Two of these carry a refrigerator's evaporator coil, one at each end, inside the air duct behind the chamber.

Use the coil's centre line as datum: heights up and down from it, depths forward and back.
- Eight copper tubes, 8 mm in diameter, pass through at heights ±18, ±54, ±90 and ±126 mm. The fins they carry are 288 mm high and 36 mm deep.
- The liner's back wall is 21 mm behind, with pilot holes for 3.5 mm tapping screws at heights ±108 mm, 11 mm outboard of the fins' side of the plate.
- The baffle is 21 mm in front.
- Outboard there are 50 mm to the duct's side. There, pairs of tubes join in bends of 18 mm radius, centred at heights ±36 and ±108 mm at one end of the coil, and at 0, ±72 and ±144 mm at the other. The screws are driven from the front.
- The coil weighs about 1 kg, plus frost.

Cold, wet air. 6,000 a year.

The load is only about 5 N a plate, so 1 mm aluminium sheet is enough. It is the fins' metal and stands the damp. The plate is laser-cut and bent once into an angle.

The web is 288 mm high, like the fins. It reaches from the liner's wall to 18 mm in front of the centre line, level with the fins' front edge and 3 mm short of the baffle. Eight 8.2 mm holes let the tubes slide through with 0.1 mm a side.

The flange is 20 mm wide, lies flat on the liner and points outboard, away from the fins, so a screwdriver can reach it. Its two 4 mm holes are at ±108 mm, midway between tubes. At one end of the coil the screws go in through the loops of the bends, at the other between two bends.

The plate is symmetrical about its mid-height, so turning it end for end makes it serve the other end of the coil.

CAD program (build123d, mm):

```python
"""End plate, drawn lying on its flange.

x points outboard from the fins' side of the plate; y points up the coil and z forward, both from the coil's centre line.
"""

from itertools import pairwise
from build123d import *

T = 0.8
DECK_T = 1
LAP = 20
DUCT = 42
CLEAR = 4
EVAPORATOR_D = 8
PASSES = 8
PASS_PITCH = 36
FIN_DEEP = 36
COIL_H = PASSES * PASS_PITCH
PASS_ZS = [(k - (PASSES - 1) / 2) * PASS_PITCH for k in range(PASSES)]
RIGHT = (1, 0, 0)
UP = (0, 0, 1)
BOTH = (-1, 1)


def at(x, y, z, out=UP):
    """A place whose z points out; on upright faces its y points up."""
    return Plane((x, y, z), x_dir=RIGHT if out[2] else Vector(UP).cross(Vector(out)), z_dir=out).location


PLATE_HOLES = [Pos(11, s * 3 * PASS_PITCH, DECK_T - DUCT / 2) for s in BOTH]


def run(plane, sketch, span, mode=Mode.ADD):
    """Extrudes a section between two coordinates of the axis that is square to its plane."""
    axis = Vector([abs(c) for c in plane.z_dir])
    extrude(Pos(axis * min(span)) * plane.location * sketch, abs(span[1] - span[0]), dir=axis, mode=mode)


def fold(plane, points, span, t=T):
    """Sheet bent with an inside radius of one thickness; the metal lies left of the line through the points."""
    line = [Vector(p) for p in points]
    lefts = [Vector(UP).cross(b - a).normalized() for a, b in pairwise(line)]
    other = [p + (m + n) * (t / (1 + m.dot(n))) for p, m, n in zip(line, lefts[:1] + lefts, lefts + lefts[-1:])]
    with BuildSketch() as section:
        Polygon(*line, *other[::-1], align=None)
        for p, q, (m, n) in zip(line[1:], other[1:], pairwise(lefts)):
            for corner, radius in zip((p, q), (2 * t, t) if m.cross(n).Z > 0 else (t, 2 * t)):
                fillet(section.vertices().sort_by_distance(corner)[0], radius)
    run(plane, section.sketch, span)


def holes(places, d, depth=8):
    with Locations(*places):
        Hole(d / 2, depth)


with BuildPart() as part:
    fold(Plane.XZ, [(0, FIN_DEEP / 2), (0, -DUCT / 2), (LAP, -DUCT / 2)], (-COIL_H / 2, COIL_H / 2), DECK_T)
    holes([at(0, z, 0, RIGHT) for z in PASS_ZS], EVAPORATOR_D + 0.2)
    holes(PLATE_HOLES, CLEAR)

result = part.part
```
